- Joins the front right landing leg of a spraying drone to the underside of a cross member.
- Datum: the point where the leg's axis crosses the plane of that flat, level underside.
- Leg: 28 mm tube. Going down, it leans 7 degrees outward and 12 degrees forward. Its end lies 12 mm below the datum, measured along the axis, and an M5 cross bolt passes fore and aft 30 mm from that end.
- Cross member: 50 mm wide, its middle 8.5 mm behind the datum, its end 1.5 mm inboard. Four M5 threads lie 44.5 and 60.5 mm inboard, 2 and 15 mm behind the datum.
- A tray takes up the underside from 83 mm inboard. Its rear wall stands 30 mm ahead of the datum.
- An arm's hinge bracket stands 23.5 mm outboard of the datum, and reaches up to 14 mm below the underside.
- Hard landing: 740 N upward at the foot, 450 mm below the datum, 54 mm outboard and up to 50 mm behind it.
- Pesticide, fertiliser and daily washing.
- 20,000 a year.

The foot lies outboard of the seat and up to 50 mm behind the datum, so a landing bends the joint sideways by 740 N x 54 mm = 40 N m and fore and aft by up to 740 N x 50 mm = 37 N m, together 54 N m, as well as pushing it up. The screws are all inboard, so the socket needs a stiff path from the leg to them.

I die-cast it in A380, because a slanting sleeve on a level flange would take much milling from solid. The sleeve grips 46 mm of the tube and is 36 mm across at its mouth, which leaves a wall of 3.9 mm. It thickens upward with 1 degree of draft. A 5 mm flange spreads under the cross member, and two ribs run from the sleeve toward either side of the screws, where the bending goes.

The bore is cored with a taper and then drilled to 28.2 mm, so the tube slides in. The bolt and screw holes are drilled at 5.5 mm. Powder coating keeps the chemicals off the outside. The bore must be masked, since a coat of 0.06 to 0.08 mm a side would take nearly all of the tube's 0.18 mm of play; grease on the tube guards the bare metal there.

The part in FreeCAD (millimetres):

```python
"""Front right socket. Its origin is the leg's end, 12 mm down the axis from the datum; z runs down the leg, y forward and x inboard."""

import math
import FreeCAD as App
import Part
from FreeCAD import Vector

X, Y, Z = Vector(1, 0, 0), Vector(0, 1, 0), Vector(0, 0, 1)
SIDES = (1, -1)
CLEAR = {5: 5.5}
DRAFT = 1
DECK_Z, DECK_SLOPE = 555, 11  # the rails' centre line at y = 0; it climbs toward the tail
MEMBER_Y = -345
MEMBER_FOOT = -38
LEG_D = 28
LEG_SPLAY = 7
FOOT_X = 225
HOOP = [(-356, 438), (-423, 119)]  # y, z of the front leg's top and knee
SOCKET_D, SOCKET_LENGTH, SOCKET_FLANGE, SOCKET_BOLT = 36, 46, 5, 30
SOCKET_BORE = 71 / 64 * 25.4
SOCKET_SCREWS = [(x, y) for x in (111, 127) for y in (-6.5, 6.5)]  # x, and y from the cross member's middle


def tan(angle):
    return math.tan(math.radians(angle))


def spot(frame, x, y, z):
    """A point of that frame, in the frame's parent."""
    return frame.multVec(Vector(x, y, z))


def outline(corners, z, inset=0):
    """A wire at height z through convex corners (x, y, radius), moved inward by the inset."""
    points = [Vector(c[0], c[1], z) for c in corners]
    ends, arcs = [], []
    for k, here in enumerate(points):
        back = (points[k - 1] - here).normalize()
        ahead = (points[(k + 1) % len(points)] - here).normalize()
        inward = (back + ahead).normalize()
        half = back.getAngle(ahead) / 2
        r = corners[k][2] - inset
        corner = here + inward * (inset / math.sin(half))
        start = corner + back * (r / math.tan(half))
        end = corner + ahead * (r / math.tan(half))
        ends.append((start, end))
        arcs.append(Part.Arc(start, corner + inward * (r / math.sin(half) - r), end).toShape())
    edges = []
    for k, arc in enumerate(arcs):
        edges += [arc, Part.makeLine(ends[k][1], ends[(k + 1) % len(ends)][0])]
    return Part.Wire(edges)


# On the left leg's top, with z down the leg
hoop_plane = App.Placement(Vector(FOOT_X, 0, LEG_D / 2), App.Rotation(Y, -LEG_SPLAY))
leg_top, knee = [Vector(0, y, (z - LEG_D / 2) / math.cos(math.radians(LEG_SPLAY))) for y, z in HOOP]
down = (knee - leg_top).normalize()
socket_frame = hoop_plane * App.Placement(leg_top, App.Rotation(X, down.cross(X), down, "ZXY"))

# The underside of the cross member, as the left socket sees it
member_foot = App.Placement(Vector(0, MEMBER_Y, DECK_Z + MEMBER_Y * tan(DECK_SLOPE) + MEMBER_FOOT), App.Rotation())
seat = socket_frame.inverse() * member_foot
seat_down = seat.Rotation.multVec(Vector(0, 0, -1))

# A sleeve on a slanting flange, with two ribs
top = -45
middle = spot(seat.inverse(), 0, 0, -13).y
plan = []
for x, y, r in [(102, 25, 5), (168, 25, 12), (193.5, middle + 14, 12),
                (193.5, middle - 25, 16), (152, middle - 25, 16), (102, -25, 5)]:
    p = spot(seat, x, y, 0)
    plan.append((p.x, p.y, r))

flange = Part.makeLoft([outline(plan, top - 2), outline(plan, top + 63, 65 * tan(DRAFT))], True, True)
below = Part.makeBox(200, 200, 100, Vector(50, -100, -SOCKET_FLANGE - 100))
flange = flange.cut(below.transformed(seat.toMatrix()))

sleeve = Part.makeCone(SOCKET_D / 2 + (SOCKET_LENGTH - top) * tan(DRAFT), SOCKET_D / 2,
                       SOCKET_LENGTH - top, Vector(0, 0, top))

ribs = []
for side in SIDES:
    tip = spot(seat, 136, 20 * side, -3)
    reach = math.hypot(tip.x, tip.y)
    foot, crest = 2.6, 2.6 - 70 * tan(DRAFT)
    section = Part.makePolygon([Vector(0, -foot, top + 2), Vector(0, foot, top + 2),
                                Vector(0, crest, top + 72), Vector(0, -crest, top + 72),
                                Vector(0, -foot, top + 2)])
    profile = Part.makePolygon([Vector(2, -5, top), Vector(reach, -5, top), Vector(reach, -5, tip.z),
                                Vector(2, -5, 24), Vector(2, -5, top)])
    rib = Part.Face(section).extrude(X * 80).common(Part.Face(profile).extrude(Y * 10))
    ribs.append(rib.rotated(Vector(0, 0, 0), Z, math.degrees(math.atan2(tip.y, tip.x))))

socket = flange.multiFuse([sleeve] + ribs).removeSplitter()
above = Part.makeBox(200, 200, 100, Vector(50, -100, 0))
socket = socket.cut(above.transformed(seat.toMatrix()))

# Through holes
bores = [
    Part.makeCylinder(SOCKET_BORE / 2, SOCKET_LENGTH + 22, Vector(0, 0, SOCKET_LENGTH), Vector(0, 0, -1)),
    Part.makeCylinder(CLEAR[5] / 2, SOCKET_D + 4, Vector(0, SOCKET_D / 2 + 2, SOCKET_BOLT), Vector(0, -1, 0)),
]
for x, y in SOCKET_SCREWS:
    bores.append(Part.makeCylinder(CLEAR[5] / 2, SOCKET_FLANGE, spot(seat, x, y, 0), seat_down))
socket = socket.cut(bores).removeSplitter()

# The right socket mirrors the left one
result = socket.mirror(Vector(0, 0, 0), X)
Part.show(result)
```
